- Side beam of a pallet vehicle's deck; 60 a year.
- Datum: x from one swivel axis (the other is at 1,000), z from the frame pads' top, depth from the outer face.
- Pads: M8 bolts from below, x ±165 and 1,000 ±165, depth 61.
- Chain track inside: M8 at z 148, x 20, 145, 270, 395, 725, 850, 975, 1,100. It brings 1.5 kN.
- Pallet guide on top, at z 174, 62 deep.
- Deck ends, 1,394 apart inside: M6 at x −177 and 1,177, z 45 and 100.
- Outside, M6: posts at x 45 and 1,133, z 85 and 105; lamp at x −135 and −105, z 110. Switch, M4: x 285, z 118; x 345, z 52.
- Cable hooks: 6 mm rod, x 230 and 770, depth 20.
- A stop lug, level with the pads' top, swings in to depth 64 at x 915 to 933.

The height is given: the beam fills the 174 mm between pads and guide. At that depth 1.5 kN over the 670 mm between bolts gives 0.25 kN m, about 12 MPa in the web alone. So 4 mm S235 is chosen for threads and clinch nuts, not for strength.

One laser-cut sheet is folded twice into a channel that opens inward. The outer face stays flat for posts, lamp and switch. The top lip is 62 mm, as deep as the guide that is welded to it. The foot is 77 mm, which puts its edge 16 mm beyond the centres of the pad bolts.

Clinch nuts take the bolts from below and those of the posts and lamp, because nobody can hold a nut inside once the deck is closed. The switch has two M4 threads in the sheet. A notch in the foot, 44 × 18 mm with rounded corners, lets the stop lug swing past.

The part in CadQuery (millimetres):

```python
"""Rear beam. x is as in the brief; the pads' top lies at z = 520, and the outer face at y = -700, with depth along +y."""

import cadquery as cq

GAUGE = 1000  # between the swivel axes
MID = GAUGE / 2
DECK = 700  # half the deck, both ways
DECK_X = (MID - DECK, MID + DECK)
FRAME_X = (DECK_X[0] + 4, DECK_X[1] - 4)  # between the deck ends
SHEET = 4
PLATE = 12
CLEAR = {3: 3.4, 4: 4.5, 5: 5.5, 6: 6.6, 8: 9, 10: 11, 12: 13.5, 14: 15.5, 16: 16.5}
CLINCH = {5: 6.4, 6: 8.7, 8: 10.5}  # holes for self-clinching nuts
PAD_Z = 508
TUBE_Z = PAD_Z + PLATE
BEAM_TOP, BEAM_LIP, BEAM_FOOT = 694, 62, 77
BEAM_BOLT = (165, DECK - 61)
LUG_NOTCH_X, LUG_NOTCH_W, LUG_NOTCH_DEEP, LUG_NOTCH_R = 78, 44, 18, 6  # the foot gives way to the stop lug; the notch's x counts back from GAUGE
ROW_X, ROW_Z = (20, 145, 270, 395, 725, 850, 975, 1100), 668
DECK_END_SCREW = (23, (565, 620))
SLING_D = 6
SLING_X = (230, 770)
SLING_Y = DECK - 20
FAR_POSTS = (-115, 973)
CLAMP_SCREW = (18, 10)
FAR_CLAMP_Z = 615
TOWER_AT = (1120, DECK + 50)
TOWER_BOLT = (15, 630)
SWITCH_AT = (685, 605)
SWITCH_FIX = (30, 33)
BOTH = (-1, 1)

DECK_END_SCREWS = [(MID + s * (DECK - DECK_END_SCREW[0]), z) for s in BOTH for z in DECK_END_SCREW[1]]


def clamp_screws(x, z):
    return [(x + CLAMP_SCREW[0], z + s * CLAMP_SCREW[1]) for s in BOTH]


REAR_NUTS = [p for x in FAR_POSTS for p in clamp_screws(GAUGE - x, FAR_CLAMP_Z)] + [(GAUGE - TOWER_AT[0] + s * TOWER_BOLT[0], TOWER_BOLT[1]) for s in BOTH]
SWITCH_SCREWS = [(SWITCH_AT[0] + s * SWITCH_FIX[0], SWITCH_AT[1] + s * SWITCH_FIX[1]) for s in BOTH]


def side_beam(nuts, notch_x):
    bend = 2 * SHEET  # outer radius; the inner one is SHEET
    edge = BEAM_FOOT - DECK
    channel = (
        cq.Workplane("YZ", origin=(FRAME_X[0], 0, 0))
        .moveTo(edge, TUBE_Z)
        .lineTo(bend - DECK, TUBE_Z)
        .tangentArcPoint((-bend, bend))
        .lineTo(-DECK, BEAM_TOP - bend)
        .tangentArcPoint((bend, bend))
        .lineTo(BEAM_LIP - DECK, BEAM_TOP)
        .lineTo(BEAM_LIP - DECK, BEAM_TOP - SHEET)
        .lineTo(bend - DECK, BEAM_TOP - SHEET)
        .tangentArcPoint((-SHEET, -SHEET))
        .lineTo(SHEET - DECK, TUBE_Z + bend)
        .tangentArcPoint((SHEET, -SHEET))
        .lineTo(edge, TUBE_Z + SHEET)
        .close()
        .extrude(FRAME_X[1] - FRAME_X[0])
    )
    notch = (
        cq.Workplane("XY", origin=(notch_x, edge, TUBE_Z))
        .rect(LUG_NOTCH_W, 2 * LUG_NOTCH_DEEP)
        .extrude(SHEET)
        .edges("|Z")
        .fillet(LUG_NOTCH_R)
    )
    return (
        channel.cut(notch)
        # web
        .copyWorkplane(cq.Workplane("XZ", origin=(0, -DECK, 0)))
        .pushPoints([(x, ROW_Z) for x in ROW_X])
        .hole(CLEAR[8], SHEET)
        .pushPoints(DECK_END_SCREWS)
        .hole(CLEAR[6], SHEET)
        .pushPoints(nuts)
        .hole(CLINCH[6], SHEET)
        # foot
        .copyWorkplane(cq.Workplane("XY", origin=(0, 0, TUBE_Z + SHEET)))
        .pushPoints([(x + s * BEAM_BOLT[0], -BEAM_BOLT[1]) for x in (0, GAUGE) for s in BOTH])
        .hole(CLINCH[8], SHEET)
        .pushPoints([(x, -SLING_Y) for x in SLING_X])
        .hole(SLING_D + 0.2, SHEET)
    )


beam = (
    side_beam(REAR_NUTS, GAUGE - LUG_NOTCH_X)
    .copyWorkplane(cq.Workplane("XZ", origin=(0, -DECK, 0)))
    .pushPoints([(GAUGE - x, z) for x, z in SWITCH_SCREWS])
    .hole(4, SHEET)
)

result = beam
```
